Outward strokes of a small air cylinder end on this cushion, which travels with the piston. It has to stop 3 kg at 250 mm/s while 10 bar still pushes with 104 N. Heights are from the piston's front flange, a flat metal face 11.6 mm across with a collar 7 mm in diameter and 2 mm high. The cushion slips over the 5.96 mm rod and must hold on that collar. The return spring, 8.7 mm outside, rests on it at 0.6 mm and presses with 4 N or more. After 5 mm of travel, the cushion's top at 2.5 mm meets a flat metal ring, 9.5 to 13.2 mm across. It may give 1.4 mm before the spring could become solid. Air must escape inward past the contact. The bore is 12 mm, the range -20 to +80 °C, and the need 10,000 a year.

I mould a cup in copolyester elastomer (TPC) of 55 Shore D, whose stiffness changes less from cold to hot than that of an equally hard TPU. Its floor is a 0.6 mm web under the spring, so the spring itself keeps the cushion seated. The web's 6.85 mm hole grips the 7 mm collar by 0.15 mm, and a lead at the back helps it on.

The rim does the stopping. It is 11.4 mm outside, 0.3 mm from the bore, and 9.1 mm inside, which clears the spring at rest. Both faces have 0.15 mm of draft on the diameter. The rim lies directly over the metal flange, so the blow doesn't pass through the spring.

Its last 0.4 mm is eight curved pads, 0.8 mm wide, with 0.6 mm gaps for the air.

The room at the sides sets the grade. An elastomer keeps its volume: the rim's 82 mm³, pressed to 1.1 mm high, need 74 mm², and spring and bore leave 54 mm². A soft TPU that gives 1.4 mm when hot is shut in from about 1 mm, so its stop ends hard and squeezes the spring. I therefore hold the give to 0.9 mm, where the rim needs 51 mm². Over that way it has to take 94 N mm from the 3 kg and 94 N mm from the air, 188 N mm in all. That is about 210 N on average, or 6 MPa on the rim's 35 mm². At 80 °C I expect about 7 MPa from this grade, which takes 220 N mm, so it should stop short of 0.9 mm. At room temperature it gives about half as much. At -20 °C it gives perhaps 0.3 mm, which means over 400 N on average. The hot case must be tested first, and then the stop at -20 °C, which such a grade makes harder.

The model, in build123d:

```python
"""Piston buffer. The spring sits inside its rim, and holds its web on the piston's front flange. z = 0 lies on that flange."""

import math
from build123d import *

LEAD = 0.2  # a side, where a seal or a close fit goes on
LEAD_ANGLE = 30
COLLAR_D = 7
PAD_COUNT = 8
PAD_HEIGHT = 0.4
PAD_GAP = 0.6
PAD_MARGIN = 0.1
BUFFER_DRAFT = 0.15  # on the diameter, over the height
BUFFER_HEIGHT = 2.5
BUFFER_D = 11.4  # spring and bore leave the rim room for 0.9 mm of give, so it is moulded in TPC of 55 Shore D
BUFFER_BORE = 9.1
BUFFER_WEB = 0.6  # under the spring
BUFFER_GRIP = 0.15  # on the diameter, on the flange's collar


def half_section(*corners):
    """The half section of a round piece, from corners given as (diameter, z)."""
    with BuildSketch(Plane.XZ) as section:
        with BuildLine():
            Polyline(*[(d / 2, z) for d, z in corners], close=True)
        make_face()
    return section.sketch


def lead_length(step):
    """How long a lead-in is that narrows by step a side."""
    return step / math.tan(math.radians(LEAD_ANGLE))


def cushion_pads(inner, outer, z):
    """A ring of curved pads on a rim between two diameters, with air gaps between them."""
    radius, width = (outer + inner) / 4, (outer - inner) / 2 - 2 * PAD_MARGIN
    arc = 360 / PAD_COUNT - math.degrees((width + PAD_GAP) / radius)
    with BuildSketch(Plane.XY.offset(z)) as pads:
        with PolarLocations(0, PAD_COUNT):
            SlotArc(Edge.make_circle(radius, start_angle=-arc / 2, end_angle=arc / 2), width)
    return pads.sketch


top, hole = BUFFER_HEIGHT - PAD_HEIGHT, COLLAR_D - BUFFER_GRIP
inner, outer = BUFFER_BORE + BUFFER_DRAFT, BUFFER_D - BUFFER_DRAFT
outline = half_section(
    (hole + 2 * LEAD, 0), (BUFFER_D, 0), (outer, top), (inner, top), (BUFFER_BORE, BUFFER_WEB), (hole, BUFFER_WEB), (hole, lead_length(LEAD)))
pads = cushion_pads(inner, outer, top)
with BuildPart() as buffer:
    revolve(outline, Axis.Z)
    extrude(pads, amount=PAD_HEIGHT)

result = buffer.part
```
